- Small bracket under a busway plug with two jobs: guide the duct's rail at a second place, and carry a locating bar part-way along.
- x counts from the case's handle end, y from its middle, z from its outer back face, in mm.
- The rail runs along x, its lip between z -6 and -26. A longer guide already holds it at y -83 from x 13 to 113. This part guides on the same line near x 170, and should lead in a rail that arrives off line.
- The locating bar's outer side is at y -99. It needs a 4 mm rivet at x 86, z -37.
- The bar's own foot takes up the back wall from x 115 to 135.
- Past its foot the bar runs on and turns outwards at x 151.5 to 154.5. It crosses this part's line there with its top at z -31, and from y -103.5 outwards it stands up to z -2.
- Worst push: the plug's 8.4 kg leaning on the rail, 82 N towards -y.
- Dry, indoors. Quantity: 4,000 a year.

Two points 85 mm apart need joining past another part's foot, so one flat web runs alongside with a flange only where each job needs it. It is 2 mm DC01 steel, laser cut, bent and zinc plated.

- **Guiding edge:** the end flange at x 172 reaches y -83, in line with the long guide. Towards the duct it slopes back to y -90, so a rail up to 7 mm off line is led in.
- **Foot:** 30 mm wide, from x 138 to 168, which leaves 3 mm to the bar's foot. Two 4 mm rivets hold it to the back. A push at the flange's deep end, the worst place, gives 82 x 29 / (30 x 2² / 6) = 119 MPa at its bend.
- **Ear:** 16 mm wide and down to z -44, it puts 7 mm of metal beyond the centre of the bar's rivet.

Elsewhere the web stops at z -29, which leaves 2 mm to the bar's turned end.

The part in build123d (millimetres):

```python
"""Saddle."""

from build123d import *

MEDIUM = 2
RIVET_HOLE = 4.2
SADDLE_Y = -101
SADDLE_X = (78, 172)
SADDLE_RIVETS = [(145, -89), (161, -89)]
LOCATOR_RIVET = (86, -37)
LOW = (Align.CENTER, Align.CENTER, Align.MIN)
X, Y, Z = Vector(1, 0, 0), Vector(0, 1, 0), Vector(0, 0, 1)


def plate(points, t, plane=Plane.XY):
    """A flat of thickness t; a third number rounds that corner."""
    with BuildPart() as flat:
        with BuildSketch(plane) as outline:
            Polygon(*[p[:2] for p in points], align=None)
            for x, y, r in (p for p in points if len(p) == 3):
                fillet(outline.vertices().sort_by_distance((x, y))[0], r)
        extrude(amount=t, dir=plane.z_dir)
    return flat.part


def flange(corner, out, up, width, t, shape):
    """A square bend of inside radius t and its leg; shape is a height, or an outline from the outside corner."""
    along, half = up.cross(out), width / 2
    outline = shape if isinstance(shape, list) else [(half, shape, t), (-half, shape, t)]
    with BuildPart() as bent:
        with BuildSketch(Plane(Vector(corner) + (up - out) * 2 * t, out, along)):
            Circle(2 * t)
            Circle(t, mode=Mode.SUBTRACT)
            Rectangle(2 * t, 2 * t, align=Align.MIN, mode=Mode.INTERSECT)
        extrude(amount=half, both=True)
        add(plate([(-half, 2 * t), (half, 2 * t), *outline], t, Plane(corner, along, out).offset(-t)))
    return bent.part


def holes(points, d, depth, plane=Plane.XY):
    with BuildPart() as cores:
        with Locations(plane), Locations(*points):
            Cylinder(d / 2, depth, align=LOW)
    return cores.part


def cut(tool):
    add(tool, mode=Mode.SUBTRACT)


(x0, x1), bend, drop = SADDLE_X, 2 * MEDIUM, 29
side, half, ear = Plane.XZ.offset(-SADDLE_Y - MEDIUM), (drop - bend) / 2, LOCATOR_RIVET[1] - 7
with BuildPart() as saddle:
    add(plate([(x0, ear, 6), (x0 + 16, ear, 6), (x0 + 16, -drop, 2), (x1 - bend, -drop), (x1 - bend, -bend), (x0, -bend, 2)], MEDIUM, side))
    add(flange((x1 - bend - 15, SADDLE_Y, 0), Z, Y, 30, MEDIUM, 20))
    add(flange((x1, SADDLE_Y, -bend - half), X, Y, 2 * half, MEDIUM, [(half, 11, 1), (-4, 18, 2), (-half, 18, 2)]))  # leads the rail home
    cut(holes(SADDLE_RIVETS, RIVET_HOLE, MEDIUM, Plane.XY.offset(-MEDIUM)))
    cut(holes([LOCATOR_RIVET], RIVET_HOLE, MEDIUM, side))

result = saddle.part
```
